In a small quadcopter a circuit board lies just above a lithium pouch cell, whose foil must never touch the board's bare joints.
- Board: 24.8 mm wide, from 16 mm ahead of the craft's middle to 11.5 mm behind it.
- Cell: 19 mm wide, centred. Its front edge lies 10.7 mm ahead of the middle, and it runs back beyond the board.
- Between the board's underside and the cell there is 1.5 mm, which a foam pad must share.
- Ribs carry the board's edges from 11.2 mm out on each side.
- The cell slides in and out from behind at every change, rubbing on the pad, which hangs from this part.
- 3.7 V; up to about 70 °C.
- One a craft, 100,000 a year.

At 3.7 V the thickness is a question of wear, not of voltage. PET 0.2 mm thick resists scuffing and the joints' points, and leaves 1.3 mm of the gap to the foam pad.

The sheet is 19 mm wide, the same as the cell, so it ends 1.7 mm short of the ribs and the board still lies flat on them. It is 22 mm long and centred on the craft's middle. That covers the cell's front edge by 0.3 mm and stops 0.5 mm before the board's rear edge, so that nothing overhangs for the cell to catch as it slides in.

It is die cut from sheet with adhesive on one face, which sticks to the board. The corners are rounded by 1 mm, because a square corner is the first to peel.

The model, in CadQuery:

```python
"""Insulating film."""

import cadquery as cq

FILM = (19, 22, 0.2)
DIE_CUT_CORNER = 1


def die_cut(width, length, thickness):
    return (
        cq.Workplane("XY")
        .rect(width, length)
        .extrude(thickness)
        .edges("|Z")
        .fillet(DIE_CUT_CORNER)
    )


result = die_cut(*FILM)
```
